Along the rear edge of a welding table we want a straight stop to push work against. It must stand at least 15 mm above the surface in use and go below it when not wanted. 20,000 a year.

The table's edge is a flat vertical rim, 760 mm long and 28 mm deep. Two M6 hand screws enter it 550 mm apart, centred, 14 mm below the surface. They clamp through 12 mm washers and stay in place while the stop is moved.

When the top is tipped back with the stop lowered, the stop's lower edge comes down at the rear legs, which are 536 mm apart inside and centred. Anything that stands well out from the rim there has to pass between them.

Work may be shoved against the middle with 200 N. Sparks, dust and damp.

A shove in the middle bends the stop outward between its screws: 200 × 550/4 = 27.5 N·m. A flat strip 46 mm high and 2 mm thick would see nearly 900 MPa. With a 21 mm flange along its lower edge, pointing away from the table, the stress falls to about 140 MPa. Bending straight outward would give only 110, but nothing holds the middle up or down, so the angle bends askew. So the piece is an angle, drawn in 2 mm DC01. That steel is only sure to stand 140 before it yields, so a full shove has no margin and may leave the stop bent. The sheet must change to HC260LA, also 2 mm thick, which stands at least 240 and takes the same fold.

The flange is only 520 mm long, leaving 8 mm at each rear leg. The upright leaf runs on to 754 mm for a long edge to work against, and beside the flange it stops just short of the bend.

Two upright slots, 6.6 mm wide with 21 mm between end centres, let it slide from 20 mm above the surface to 1 mm below. The slot ends limit the travel, so nobody has to measure.

It is slotted and blanked in one stroke, folded on a brake and powder coated.

The part in OpenSCAD (millimetres):

```openscad
// Long fence.

$fn = 96;

SHEET = 2;
BEND_R = 2;
CORNER_R = 3;
NOTCH_R = 1;
M6_HOLE = 6.6;
RIM_HOLE_Z = 14;
FENCE_H = 46;
FENCE_UP = 20;
FENCE_FLANGE = 21;
FENCE_DROP = 21;
LONG_FLANGE = 520;  // the long fence's flange passes between the rear legs
LONG_FENCE = 754;
LONG_SPAN = 550;

BENT = BEND_R + SHEET;
FENCE_FLAT = FENCE_H - BENT;
FENCE_SCREW = FENCE_UP + RIM_HOLE_Z;

length = LONG_FENCE;
span = LONG_SPAN;
flanged = LONG_FLANGE;

inner_r = 0.8;  // where the leaf steps up to the flange
eps = 0.01;

// Points of a quarter arc about c, from angle a to angle b.
function arc(c, r, a, b, n = $fn / 4) =
    [for (i = [0:n]) let (t = a + (b - a) * i / n) c + r * [cos(t), sin(t)]];

// The upper edge lies at y = 0. Beside a shorter flange the leaf ends before the bend.
edge = FENCE_FLAT - NOTCH_R;

module leaf() {
    x = length / 2 - CORNER_R;
    step = flanged / 2 + inner_r;
    polygon(concat(
        arc([-x, CORNER_R], CORNER_R, 180, 270),
        arc([x, CORNER_R], CORNER_R, 270, 360),
        arc([x, edge - CORNER_R], CORNER_R, 0, 90),
        arc([step, edge + inner_r], inner_r, 270, 180),
        [[flanged / 2, FENCE_FLAT], [-flanged / 2, FENCE_FLAT]],
        arc([-step, edge + inner_r], inner_r, 0, -90),
        arc([-x, edge - CORNER_R], CORNER_R, 90, 180)
    ));
}

module slots() {
    for (x = [-span / 2, span / 2])
        hull()
            for (y = [FENCE_SCREW - FENCE_DROP, FENCE_SCREW])
                translate([x, y])
                    circle(d = M6_HOLE);
}

// A bend that starts at the end of the leaf, and the flat that follows it.
module flange_profile() {
    polygon(concat(
        [[FENCE_FLAT - eps, 0]],
        arc([FENCE_FLAT, BENT], BENT, -90, 0),
        [[FENCE_H, FENCE_FLANGE], [FENCE_H - SHEET, FENCE_FLANGE]],
        arc([FENCE_FLAT, BENT], BEND_R, 0, -90),
        [[FENCE_FLAT - eps, SHEET]]
    ));
}

// The flange seen from the front, with its upper corners rounded.
module flange_outline() {
    x = flanged / 2 - CORNER_R;
    z = FENCE_FLANGE - CORNER_R;
    polygon(concat(
        [[-flanged / 2, -eps], [flanged / 2, -eps]],
        arc([x, z], CORNER_R, 0, 90),
        arc([-x, z], CORNER_R, 90, 180)
    ));
}

module flange() {
    intersection() {
        rotate([90, 0, 90])
            linear_extrude(flanged + 2 * eps, center = true)
                flange_profile();
        translate([0, FENCE_H + eps, 0])
            rotate([90, 0, 0])
                linear_extrude(FENCE_H)
                    flange_outline();
    }
}

union() {
    linear_extrude(SHEET)
        difference() {
            leaf();
            slots();
        }
    flange();
}
```
